- Levelling rod above a palletizer's forearm: it holds the wrist level from a triangle at the elbow. Pivots are parallel and 1400 mm apart.
- Datum: the rod's middle plane, y = 0.
- Elbow end: the triangle's face is at y = -27, and the middle of its two bearings at y = -53. A Ø40 pin comes out of it to y = -11.5 and must be held in this rod, by an M16 screw on its axis that reaches y = 14.5. The screw clamps the triangle's bearings through a Ø50 ring round the pin, which bears on this rod at y = -25.
- The triangle's bearings get their grease through that pin, so grease must enter from outside at the pin's inner end.
- Wrist end: the wrist's face is at y = 27 and carries a fixed Ø40 pin. Two 40 x 62 x 15 tapered bearings turn on it, backs at y = -20 and 18, with a 50 x 62 x 7 seal toward the wrist. The other side must be closed against dust.
- Load: 10 kN, push and pull.
- 120 a year.

Push matters more than pull on a rod this long. An I-section 40 wide and 50 deep at mid-length, with 10 mm flanges and a 16 mm web, buckles at about π² × 169,000 × 117,000 / 1400² = 100 kN, ten times the load. Direct stress is only 10,000 / 1300 = 8 MPa, but the load enters 53 mm beside the rod at the elbow and bends it there: at most 10,000 × 53 × 20 / 123,000 = 86 MPa, which ductile iron bears.

Ductile iron in sand gives the section and both eyes in one pour, parted on the middle plane. The shank deepens to 72 mm at the eyes. Both eyes are 50 wide, which leaves 2 mm to each neighbour.

The elbow eye is solid, with a Ø40 socket 14 deep and an M16 thread through the rest. A nipple thread and a Ø3 way lead to the socket's floor, where the pin stops 0.5 short and lets grease through. The wrist eye has two Ø62 seats bored in line, and four M4 threads for a cover.

The part in CadQuery (millimetres):

```python
"""Upper rod. It stands along Z: the elbow eye ("rear") is at z = 0, the wrist eye ("front") at z = 1400."""

import math
import cadquery as cq

FOREARM = 1400
DRAFT = 1.5
LEAD_IN = 1.0
EDGE_BREAK = 0.4  # of cut edges that a hand meets
PRESS = 0.04  # the interference of a bearing ring that is pressed in: N7 and k5
TOOLING_HOLE = 7  # takes the screws that hold a casting on the machine's table

BEARING_BORE, BEARING_D, BEARING_WIDTH, BEARING_LAND = 40, 62, 15, 56  # 32908
SEAL_WIDTH = 7
NIPPLE = 6  # DIN 71412
ROD_EYE_R = 45
ROD_EYE = 50
ROD_WIDTH = 40
ROD_END, ROD_FLARE = 36, 260  # half depth at the eyes, and the length of the taper
UPPER_ROD_WAIST = 25
ROD_FLANGE, ROD_WEB = 10, 16
PIN_SOCKET, ROD_PIN_HEAD = 14, 5  # the room for a pin's two ends
UPPER_NIPPLE = (16, -12)  # bearing and Y; it feeds the triangle's bearings
GREASE_WAY = 3
ROD_FACE = ROD_EYE / 2


def outline(points, y=0):
    """A closed wire through (x, z) at y; a third number rounds that corner."""
    corners = []
    for before, here, after in zip([points[-1], *points], points, [*points[1:], points[0]]):
        p = cq.Vector(*here[:2])
        if not here[2]:
            corners.append((p, None, p))
            continue
        a = (cq.Vector(*before[:2]) - p).normalized()
        b = (cq.Vector(*after[:2]) - p).normalized()
        half = a.getAngle(b) / 2
        run, rise = here[2] / math.tan(half), here[2] / math.sin(half) - here[2]
        corners.append((p + a * run, p + (a + b).normalized() * rise, p + b * run))
    first = corners[0][2]
    wire = cq.Workplane("XZ", origin=(0, y, 0)).moveTo(first.x, first.y)
    for start, crown, end in [*corners[1:], corners[0]]:
        wire = wire.lineTo(start.x, start.y)
        if crown is not None:
            wire = wire.threePointArc((crown.x, crown.y), (end.x, end.y))
    return wire.close()


def waisted(length, waist, start, inset):
    edge = [
        (ROD_END - inset - (ROD_END - waist) * start / ROD_FLARE, start, 5 if start else 0),
        (waist - inset, ROD_FLARE, 3000),
    ]
    edge += [(x, length - z, r) for x, z, r in edge[::-1]]
    return edge + [(-x, z, r) for x, z, r in edge[::-1]]


def spun(profile):
    """The profile (radius, y) turned about the Y axis."""
    return cq.Workplane("XY").polyline(profile).close().revolve(360, (0, 0, 0), (0, 1, 0))


# An I-section between two eyes
shank = (
    outline(waisted(FOREARM, UPPER_ROD_WAIST, 0, 0))
    .extrude(ROD_WIDTH / 2, taper=DRAFT)
    .faces("<Y")
    .edges()
    .fillet(2.5)
)
recess = (
    outline(waisted(FOREARM, UPPER_ROD_WAIST, ROD_EYE_R + 8, ROD_FLANGE), ROD_WIDTH / 2)
    .extrude((ROD_WIDTH - ROD_WEB) / 2, taper=8)
    .faces("<Y")
    .edges()
    .fillet(3)
)
rod = shank.union(shank.mirror("XZ")).cut(recess).cut(recess.mirror("XZ"))

# The eyes, with draft both ways from the parting and their rims broken
lean = math.tan(math.radians(DRAFT))
face_r = ROD_EYE_R - lean * ROD_FACE
rim = EDGE_BREAK / (1 - lean)
boss = spun(
    [
        (0, -ROD_FACE),
        (face_r - EDGE_BREAK, -ROD_FACE),
        (face_r - EDGE_BREAK + rim, rim - ROD_FACE),
        (ROD_EYE_R, 0),
        (face_r - EDGE_BREAK + rim, ROD_FACE - rim),
        (face_r - EDGE_BREAK, ROD_FACE),
        (0, ROD_FACE),
    ]
)
rod = rod.union(boss).union(boss.translate((0, 0, FOREARM)))

# The rear eye's pin seat and the thread of the rod pin screw, M16
pin_r = BEARING_BORE / 2
pin_floor = PIN_SOCKET - ROD_FACE
rod = rod.cut(
    spun(
        [
            (0, -ROD_FACE),
            (pin_r + LEAD_IN, -ROD_FACE),
            (pin_r, LEAD_IN - ROD_FACE),
            (pin_r, pin_floor),
            (16 / 2, pin_floor),
            (16 / 2, ROD_FACE),
            (0, ROD_FACE),
        ]
    )
)

# The front eye's seats of two tapered roller bearings, which stand on a shoulder between them
seat_r = (BEARING_D - PRESS) / 2
near_floor = ROD_PIN_HEAD + BEARING_WIDTH - ROD_FACE
far_floor = ROD_FACE - SEAL_WIDTH - BEARING_WIDTH
housing = spun(
    [
        (0, -ROD_FACE),
        (seat_r + LEAD_IN, -ROD_FACE),
        (seat_r, LEAD_IN - ROD_FACE),
        (seat_r, near_floor),
        (BEARING_LAND / 2, near_floor),
        (BEARING_LAND / 2, far_floor),
        (seat_r, far_floor),
        (seat_r, ROD_FACE - LEAD_IN),
        (seat_r + LEAD_IN, ROD_FACE),
        (0, ROD_FACE),
    ]
)
rod = rod.cut(housing.translate((0, 0, FOREARM)))

# Tooling holes through the web
tooling = (
    cq.Workplane("XZ")
    .pushPoints([(0, ROD_EYE_R + 24), (0, FOREARM - ROD_EYE_R - 24)])
    .circle(TOOLING_HOLE / 2)
    .extrude(ROD_WEB / 2 + 1, both=True)
)
rod = rod.cut(tooling)

# Cap screws, M4: the thread, then the drill's end
cap_thread = spun([(0, -1), (2, -1), (2, 10), (1.65, 10), (1.65, 12.1), (0, 12.1 + 0.6 * 1.65)])
for degrees in (45, 135, 225, 315):
    x = 35.5 * math.cos(math.radians(degrees))
    z = 35.5 * math.sin(math.radians(degrees))
    rod = rod.cut(cap_thread.translate((x, -ROD_FACE, FOREARM + z)))

# The grease nipple's thread, and the way on to the pin seat
bearing, nipple_y = UPPER_NIPPLE
way_r = GREASE_WAY / 2
way_depth = ROD_EYE_R - pin_r + 1
nipple_profile = [
    (0, -1),
    (NIPPLE / 2, -1),
    (NIPPLE / 2, 8),
    (2.5, 8),
    (2.5, 11),
    (way_r, 11 + 0.6 * (2.5 - way_r)),
    (way_r, way_depth),
    (0, way_depth + 0.6 * way_r),
]
nipple = (
    spun([(r, ROD_EYE_R - depth) for r, depth in nipple_profile])
    .rotate((0, 0, 0), (0, 0, 1), -90)
    .rotate((0, 0, 0), (0, 1, 0), -bearing)
    .translate((0, nipple_y, 0))
)
rod = rod.cut(nipple)

result = rod
```
